We need the inner skin of a cutting table's right end wall, 30 a year. It keeps sparks and slag inside and carries no load but its own weight.

The datum is the middle of the wall, seen from inside, x to the right and y up. The skin lies flat on a welded frame 520 mm high, whose 50 mm rails have their middles at y = ±235. The skins of the two side walls leave 1697 mm between them.

The rails have pilots for 4.8 mm tapping screws, with heads about 9 mm across. On the top rail they are at x = ±115, ±345, ±575 and ±805, on the bottom rail at -780, 0 and 780. The bottom screws also hold a steel angle over the skin.

An 8 mm work lead passes through at x = 484, y = 177.5, in a rubber grommet made for a 16 mm hole in 1.5 mm sheet. Nothing may stand above the frame.

A flat sheet does this job, so there are no folds. I take DC01, 1.5 mm thick, which suits the grommet, laser cut and painted.

The sheet is 1696 mm long, which leaves 0.5 mm at each end between the side skins. It is 512 mm high and stops 4 mm short of the frame at top and bottom. That hides small errors in the welded frame and still laps each rail by 46 mm.

The eleven screw holes are 6 mm for 4.8 mm screws. The 0.6 mm of play all round takes up the scatter between laser-cut holes and jig-drilled tube, and the 9 mm heads still cover the holes.

The 16 mm hole for the grommet keeps the lead off the cut edge. The sheet is too large to tumble, so its outer edges are broken 0.3 mm by hand. That protects the fitter's hands and helps the paint to hold.

CAD program (build123d, mm):

```python
"""Right wall sheet."""

from build123d import *

BOTH = (-1, 1)
EDGE_BREAK, LONG_EDGE = 0.3, 35  # sheets too large to tumble are deburred by hand at the bench, so no machine has a step for it
BASE_W = 1800
RIM_Z = 540
SILL_Z = 20
TUBE = 50
WALL_H, WALL_Z, END_L = RIM_Z - SILL_Z, (RIM_Z + SILL_Z) / 2, BASE_W - 2 * TUBE
RAIL_Y = (WALL_H - TUBE) / 2
SKIN_T = 1.5
SKIN_H = WALL_H - 8
END_SKIN_L = END_L - 2 * SKIN_T - 1
SKIN_PITCH = 230
END_TOP_X, END_LOW_X = [(k - 3.5) * SKIN_PITCH for k in range(8)], [-780, 0, 780]
MODULE_Z, PROFILE_H = 374, 64
BRACKET_BOLT = 39
BOLT_PAIR = 10.5
GUIDE_BOLT_Z = [MODULE_Z - BRACKET_BOLT, MODULE_Z + PROFILE_H + BRACKET_BOLT]
RUNNER_SCREW_Z, SEAT_SCREW_Z, CROSS_SCREW_Z = [124, 140], 321, 362
RIB_SCREW_Z = [*RUNNER_SCREW_Z, SEAT_SCREW_Z, CROSS_SCREW_Z]
CROSS_TOP = 450
HOLDER_Y = 465
HOLDER_T = 3
HOLDER_SCREW = 19
GROMMET_HOLE = 16
WORK_LEAD_Y, WORK_LEAD_Z = -HOLDER_Y - HOLDER_SCREW, CROSS_TOP + HOLDER_T + 4.5


def break_edges(sheet, t, size):
    """Chamfers both sides of each long cut of a sheet t thick; a size of 0 leaves it as it comes from the laser."""
    raw = []
    for face in sheet.faces():
        sides = [edge for edge in face.edges() if abs(edge.length - t) > 0.01]
        if len(face.edges()) - len(sides) == 2 and sum(edge.length for edge in sides) > 2 * LONG_EDGE:
            raw += sides
    if size:
        chamfer(raw, size)


def patch(x, y, radius=0, mode=Mode.ADD):
    with Locations((sum(x) / 2, sum(y) / 2)):
        if radius:
            RectangleRounded(abs(x[1] - x[0]), abs(y[1] - y[0]), radius, mode=mode)
        else:
            Rectangle(abs(x[1] - x[0]), abs(y[1] - y[0]), mode=mode)


edge_break = EDGE_BREAK
length = END_SKIN_L
edge_break = edge_break
top = END_TOP_X
low = END_LOW_X
ribs = ()
grommets = [(-WORK_LEAD_Y, WORK_LEAD_Z - WALL_Z)]
edge = -SKIN_H / 2

with BuildPart() as sheet:
    with BuildSketch():
        patch((-length / 2, length / 2), (edge, SKIN_H / 2))
        with Locations(*[(x, RAIL_Y) for x in top], *[(x, -RAIL_Y) for x in low], *[(x, z - WALL_Z) for x in ribs for z in RIB_SCREW_Z if z - WALL_Z > edge]):
            Circle(3, mode=Mode.SUBTRACT)
        for x in ribs:
            with Locations(*[(x + s * BOLT_PAIR, z - WALL_Z) for z in GUIDE_BOLT_Z for s in BOTH]):
                Circle(4, mode=Mode.SUBTRACT)
        for centre in grommets:
            with Locations(centre):
                Circle(GROMMET_HOLE / 2, mode=Mode.SUBTRACT)
    extrude(amount=SKIN_T)
    break_edges(sheet, SKIN_T, edge_break)

result = sheet.part
```
